- Upright wall at the front of a drone's upper battery bay: it holds three plug sockets and shuts the electronics off from the open bay.
- Datum: centreline, and the deck's top face.
- Battery noses, 30 × 30 mm with 5 mm corners, pass through at (±82, 42.3) and (0, 47.8). M3 screws 50 mm apart hold each socket: upright at the outer ones, level at the middle one. The same screws hold a plastic guide on the rear face, which centres the nose.
- Two partitions behind it take M3 screws at (±38.5, 14.5) and (±38.5, 62.5).
- Cover: inside about 103 to either side and 102 up, with rounded shoulders. Foam on the front face will seal to it.
- An aerial lead crosses the top at y 10, 89 up.
- Each battery pushes with up to 60 N. Wet on one side. 500 a year.

The outer batteries push well outside the partitions: 60 N at 43.5 mm is 2.6 N m, which bends the plate along the screw line. There, 91 mm of net height in 1.52 mm sheet gives about 75 MPa. 7075 carries that easily, so strength asks for no thicker sheet or folded edge. How far the plate gives under the socket is still to be tested.

It is one flat laser cut. The mouths are 31 mm square, 0.5 mm clear of the noses all round, since centring is left to the guides.

The outline stops 0.3 mm above the deck and between 4 and 5 mm below the top of the cover. Foam stuck to the front face bridges both gaps, and the plate never touches the cover. A notch 40 mm wide in the top edge goes down to 87 mm, so the aerial lead passes over metal without being pinched.

The model, in build123d:

```python
"""Upper dock, drawn flat. Heights count from midway between the frame's two plates, 21.52 below the deck's top face."""

from math import cos, radians, sin, tan
from build123d import *

M3_CLEAR = 3.4
BAY = 40  # between the two plates
PLATE_T = 1.52
DECK = BAY / 2 + PLATE_T
PLATE_Y = 102.5
PARTITION_Y = 38.5
EAVE = 100
CROWN = 126
AERIAL_Y = 10
BATT_W = 76
BATT_H = 65
BATT_NOSE_W = 30
RAIL_H = 10
SOCKET_PITCH = 50
BATT_Z = DECK + RAIL_H + 32.3
BATT_Y = {"upper": 82, "lower": 43}
HAT = BATT_Z + BATT_W - BATT_H / 2 + 0.4  # over the battery that stands on edge
DOCK_SCREWS_Z = (36, 84)


def polar(r, angle, about=(0, 0)):
    return about[0] + r * cos(radians(angle)), about[1] + r * sin(radians(angle))


def grid(pitch, about=(0, 0)):
    return [(about[0] + a * pitch[0] / 2, about[1] + b * pitch[1] / 2) for a, b in ((-1, -1), (1, -1), (1, 1), (-1, 1))]


def both_sides(half, flip=1):
    """A symmetric outline from one half; flip is the coordinate that changes sign."""
    return half + [tuple(-v if k == flip else v for k, v in enumerate(p)) for p in reversed(half) if p[flip]]


def counterclockwise(points):
    area = sum(p[0] * q[1] - q[0] * p[1] for p, q in zip(points, points[1:] + points[:1]))
    return points if area > 0 else points[::-1]


def corners(points):
    """Each corner of an outline, with the ways to its neighbours and its radius."""
    points = counterclockwise(list(points))
    spots = [Vector(p[0], p[1]) for p in points]
    for k, p in enumerate(spots):
        yield p, (spots[k - 1] - p).normalized(), (spots[(k + 1) % len(spots)] - p).normalized(), (*points[k], 0)[2]


def outline(points, plane=Plane.XY):
    """A face from corners (x, y) or (x, y, radius)."""
    bends, edges = [], []
    for p, back, ahead, r in corners(points):
        half = radians(back.get_angle(ahead)) / 2
        bends.append((p + back * (r / tan(half)), p + (back + ahead).normalized() * (r / sin(half) - r), p + ahead * (r / tan(half))) if r else (p,))
    for bend, following in zip(bends, bends[1:] + bends[:1]):
        if len(bend) > 1:
            edges.append(Edge.make_three_point_arc(*bend))
        if (following[0] - bend[-1]).length > 1e-5:
            edges.append(Edge.make_line(bend[-1], following[0]))
    return plane * Face(Wire(edges))


def oblong(w, h, r, about=(0, 0)):
    return [(x, y, r) for x, y in grid((w, h), about)]


SIDES = (1, -1)


def plate(edge, thickness, holes=None, windows=()):
    """A flat piece: its outline, its windows, and its round holes by diameter."""
    with BuildPart() as part:
        with BuildSketch():
            add(outline(edge))
            for window in windows:
                add(outline(window), mode=Mode.SUBTRACT)
            for d, spots in (holes or {}).items():
                with Locations(*spots):
                    Circle(d / 2, mode=Mode.SUBTRACT)
        extrude(amount=thickness)
    return part.part


BAYS = {"upper": [(-BATT_Y["upper"], BATT_Z, 0), (0, BATT_Z + (BATT_W - BATT_H) / 2, 90), (BATT_Y["upper"], BATT_Z, 0)],
        "lower": [(s * BATT_Y["lower"], -BATT_Z, 180) for s in (-1, 1)]}  # y, z and roll of each battery
DOCK_SCREWS = {"upper": [(s * PARTITION_Y, z) for z in DOCK_SCREWS_Z for s in SIDES], "lower": [(0, -z) for z in DOCK_SCREWS_Z]}
deck = "upper"
edge = [(PLATE_Y, DECK + 0.3, 2), (PLATE_Y, EAVE, 2), (PLATE_Y - 4, CROWN - 12, 6), (56, CROWN - 6.5), (2 * AERIAL_Y, CROWN - 6.5, 2), (2 * AERIAL_Y, HAT + 1, 2)]
more = ()

screws = [polar(s * SOCKET_PITCH / 2, roll + 90, (y, z)) for y, z, roll in BAYS[deck] for s in SIDES]
mouths = [oblong(BATT_NOSE_W + 1, BATT_NOSE_W + 1, 5, (y, z)) for y, z, _ in BAYS[deck]]

result = plate(both_sides(edge, 0), PLATE_T, {M3_CLEAR: [*screws, *DOCK_SCREWS[deck], *more]}, mouths)
```
